Behind a drone's spray tank two pumps and their electronics case, about 2 kg together, hang from one crossbar, and this piece carries them; 10,000 are needed a year. From the flat rear face of the crossbar's web and its row of three M5 bolts, spaced 85 mm, the crossbar's tube begins 19 mm above the row; the case, 110 x 70 mm with M4 fixings 61 mm either side of the middle, lies flat with its centre 61 mm behind the web; and the pumps' mounting plane is 109 mm behind it, with axes 41 mm below the row and 58 mm either side. Each pump has its 42 mm motor in front of that plane, reaching 92 mm toward the web, with a 22 mm pilot and four M4 screws on a 35 mm circle; full lift nearly doubles the weight with a full tank and makes it four times as much with an empty one, and spray wets it all.

Three flat faces are needed: one on the web, one under the case and one for the pumps. One sheet with two bends gives all three, so it is pierced and blanked from 2 mm 5052-H32, which folds without cracking, then bent on a brake and anodised.

The sheet is 200 mm wide. Its short flange bolts to the web, the shelf runs back with its top 17 mm above the bolts, just under the crossbar's tube, and the last leg drops to 28 mm below the pump axes. The motors hang in the sheltered space under the shelf, while the pump heads stay outside, where they can be opened.

At full lift with an empty tank 2 kg weighs about 78 N. Acting some 100 mm from the web, that is 7.8 N m on a bend of 200 x 2² / 6 = 133 mm3, or 59 MPa, under a third of the roughly 190 MPa at which the sheet yields. The pilot holes are 22.2 mm, so the pilots centre the motors and the screws only clamp.

The model, in build123d:

```python
"""Pump shelf. x runs across from the middle, y to the rear and z up; the web's rear face lies at y = 291.25 and the row of M5 bolts at z = 309."""

import math
from build123d import *

CLEAR = {3: 3.4, 4: 4.5, 5: 5.5, 6: 6.6, 8: 8.4}
Z = Vector(0, 0, 1)
sin, cos, tan = (lambda a, f=f: f(math.radians(a)) for f in (math.sin, math.cos, math.tan))


def polar(r, angle, centre=(0, 0)):
    return centre[0] + r * cos(angle), centre[1] + r * sin(angle)


HUB_BOARD = (104, 64)
LEG_Y = 290
TANK_TOP = 299
PUMP_X, PUMP_Y, PUMP_Z, SHELF_Z, SHELF_T, SHELF_HALF = 58, 400, 268, 326, 2, 100
SHELF_BOLTS, SHELF_BOLT_Z, PAYLOAD_HUB_Y = (-85, 0, 85), 309, 352
PUMP_MOTOR_SCREWS = [polar(17.5, a) for a in (45, 135, 225, 315)]


def level(z):
    """Sketch in x and y, growing along +z."""
    return Plane.XY.offset(z)


def across(x):
    """Sketch in y and z, growing along +x."""
    return Plane.YZ.offset(x)


def upright(y):
    """Sketch in x and z, growing along -y."""
    return Plane.XZ.offset(-y)


def disc(d, *places):
    with BuildSketch(mode=Mode.PRIVATE) as s, Locations(*(places or [(0, 0)])):
        Circle(d / 2)
    return s.sketch


def pad(plane, sketches, amount, draft=0, mode=Mode.ADD):
    """Extrudes sketches from a plane, backward if the amount is negative; with draft they narrow as they go."""
    faces = [f for s in (sketches if isinstance(sketches, list) else [sketches]) for f in s.faces()]
    faces = [f if f.normal_at().Z > 0 else -f for f in faces]
    solids = [Solid.extrude(f, Z * abs(amount)) for f in faces]
    if draft:
        solids = [s.draft(s.faces().filter_by(Plane.XY, reverse=True), Plane.XY, draft) for s in solids]
    return add([plane * (s if amount > 0 else s.mirror(Plane.XY)) for s in solids], mode=mode)


def pocket(plane, sketches, amount, draft=0):
    return pad(plane, sketches, amount, draft, Mode.SUBTRACT)


def case_ears(board):
    return [(s * (board[0] / 2 + 9), 0) for s in (1, -1)]


def folded(plane, points, t, r, length):
    """Sheet along a line through its middle."""
    with BuildPart(mode=Mode.PRIVATE) as p:
        with BuildSketch(plane):
            with BuildLine():
                FilletPolyline(*points, radius=r + t / 2)
            trace(line_width=t)
        extrude(amount=length, dir=plane.z_dir)
    return p.part


SHELF_LINE = [(LEG_Y + 1.25 + SHELF_T / 2, TANK_TOP + 1), (LEG_Y + 1.25 + SHELF_T / 2, SHELF_Z - SHELF_T / 2), (PUMP_Y - SHELF_T / 2, SHELF_Z - SHELF_T / 2), (PUMP_Y - SHELF_T / 2, PUMP_Z - 28)]
SHELF_EARS = [(x, PAYLOAD_HUB_Y + y) for x, y in case_ears(HUB_BOARD)]
SHELF_MOTOR_HOLES = [(s * PUMP_X + u, PUMP_Z + v) for s in (1, -1) for u, v in PUMP_MOTOR_SCREWS]
PILOT_D = 22

with BuildPart() as p:
    add(folded(across(-SHELF_HALF), SHELF_LINE, SHELF_T, SHELF_T, 2 * SHELF_HALF))
    pocket(upright(LEG_Y), disc(CLEAR[5], *((x, SHELF_BOLT_Z) for x in SHELF_BOLTS)), -5)
    pocket(level(SHELF_Z), disc(CLEAR[4], *SHELF_EARS), -SHELF_T)
    pocket(upright(PUMP_Y), [disc(CLEAR[4], *SHELF_MOTOR_HOLES), disc(PILOT_D + 0.2, (PUMP_X, PUMP_Z), (-PUMP_X, PUMP_Z))], SHELF_T)

result = p.part
```
